- Makes the end joint of a prosthetic finger bend along with its middle joint.
- Connects two parallel 2.5 mm pins, 13.9 mm apart, which are fixed in its neighbours. It turns on both.
- Each end runs in a slot 1.7 mm wide. The slot floors lie 2.4 mm from one pin's axis and 2.6 mm from the other's.
- Load: a 30 N pinch at the fingertip puts about 60 N along it, 250,000 times.
- Water, dirt and a little oil.
- 600 a year.

A flat strip with two eyes does this job, so I cut it from sheet by laser and ream the bores. No bend or second level is needed.

The pins turn in the part itself, with no room for bushes, so it has to be steel. The load is low enough for 316 without hardening, and it doesn't rust when rinsed. It is 1.5 mm thick, which leaves 0.1 mm a side in the slots.

Both ends are rounded to R2.2 and clear the nearer slot floor by 0.2 mm. The bores are 2.53 mm, a running fit. The eye keeps 0.93 mm of wall on each side, so 60 N / (2 x 0.93 x 1.5 mm) is about 21 MPa. Wear in the bores, not strength, will set its life.

The part in OpenSCAD (millimetres):

```openscad
// Coupler.

$fn = 96;

B2 = [39.7, -5.9];
B3 = [40, 0];
MIDDLE_DROOP = -19;  // the middle and tip segments against the main link, finger straight
D_ON_TIP = [-6.9, 4.5];
SHORT = 18;
LINK_PIN = 2.5;
RUN = 0.03;
COUPLER_T = 1.5;
COUPLER_R = 2.2;

eps = 0.01;

function turn(p, degrees) = [
    p.x * cos(degrees) - p.y * sin(degrees),
    p.x * sin(degrees) + p.y * cos(degrees)
];

function coupler_length(size) =
    norm(B3 + turn([size, 0] + D_ON_TIP, MIDDLE_DROOP) - B2);

module coupler_outline(size) {
    hull()
        for (x = [0, coupler_length(size)])
            translate([x, 0])
                circle(r = COUPLER_R);
}

module coupler(size) {
    difference() {
        linear_extrude(height = COUPLER_T, center = true)
            coupler_outline(size);
        for (x = [0, coupler_length(size)])
            translate([x, 0, 0])
                cylinder(h = COUPLER_T + 2 * eps, d = LINK_PIN + RUN, center = true);
    }
}

coupler(SHORT);
```
